A swinging arm carries one drive wheel and one front caster of a floor vehicle. We need the pin that joins this arm to its seat on the chassis.

Measure from the arm's inner face. Outward, the arm is 10 mm thick with a 20 mm bore. Inward, the first bronze bush flange begins at 3 mm and the second ends at 43 mm. Both bushes are 16 mm long, bored 20 mm, with 28 mm flanges. The pin must be fast to the arm and turn in the bushes, 3° each way, with about 0.3 mm of end play.

Worst load: about 4 kN across the pin at mid-thickness of the arm, when the caster hits a 5 mm sill. Mop water and grit reach it. The arm must come off with hand tools. 600 a year.

The arm overhangs the seat, so bending decides. From the arm's middle to the middle of the nearer bush is 16 mm: 4 kN × 16 mm = 64 N m, or about 82 MPa in a 20 mm section. Quenched and tempered 42CrMo4 carries that with a wide margin for repeated blows. The pin is turned and blackened.

A 26 mm collar, 3 mm wide, fills the gap between arm and bush and runs on the bush flange. The journal is 19.95 mm, which leaves 0.05 mm for oil. It is 40.3 mm long against 40 mm over the flanges, so a cap pulled tight on the pin's end still leaves the 0.3 mm of play.

The arm's spigot is 19.97 mm and only 9.5 mm long. A cap there bears on the arm, not on the pin, and clamps it to the collar. Both ends have M6 threads, 16 mm deep, for the cap screws.

The part in FreeCAD (millimetres):

```python
"""Pivot pin. Its collar and its inner cap run against the flanges of the bushes; the cap seats on the pin's own end.
z = 0 is the pin's inner end and +z points outward; the arm's inner face lies at z = 43.3."""

import FreeCAD as App
import Part
from FreeCAD import Vector

SIDES = (1, -1)  # the pin's outer and inner ends
LEAD_IN = 0.5
SLIP = 0.03
RUN = 0.05
ROCKER_T = 10
PIVOT_D = 20
BEARING_FLANGE = 2
COLLAR_D = 26
COLLAR_W = 3
SEAT_W = 36
END_THREAD = 16
SHAFT_FLOAT = 0.3  # the journal is this much longer than the bushes measure over their flanges, so that the inner cap seats on the pin


def chamfer_end(body, z, size):
    """Chamfer the round edge at height z."""
    return body.makeChamfer(size, [e for e in body.Edges if abs(e.CenterOfMass.z - z) < 1e-4])


def shaft(*steps, threads=SIDES):
    """A turned shaft from z = 0 through (diameter, length) steps, with lead-ins and M6 holes in its ends."""
    pieces, z = [], 0
    for k, (d, length) in enumerate(steps):
        first, last = k == 0 or steps[k - 1][0] < d, k == len(steps) - 1 or steps[k + 1][0] < d
        piece = Part.makeCylinder(d / 2, length, Vector(0, 0, z))
        if first:
            piece = chamfer_end(piece, z, LEAD_IN if k == 0 else 0.3)
        z += length
        if last:
            piece = chamfer_end(piece, z, LEAD_IN if k == len(steps) - 1 else 0.3)
        pieces.append(piece)
    body = pieces[0].multiFuse(pieces[1:]).removeSplitter()
    for end in threads:
        body = body.cut(Part.makeCylinder(6 / 2, END_THREAD, Vector(0, 0, z * (end > 0)), Vector(0, 0, -end)))
    return body


PIVOT_JOURNAL = SEAT_W + 2 * BEARING_FLANGE
PIVOT_PIN = [(PIVOT_D - RUN, PIVOT_JOURNAL + SHAFT_FLOAT), (COLLAR_D, COLLAR_W), (PIVOT_D - SLIP, ROCKER_T - 0.5)]

result = shaft(*PIVOT_PIN)
Part.show(result)
```
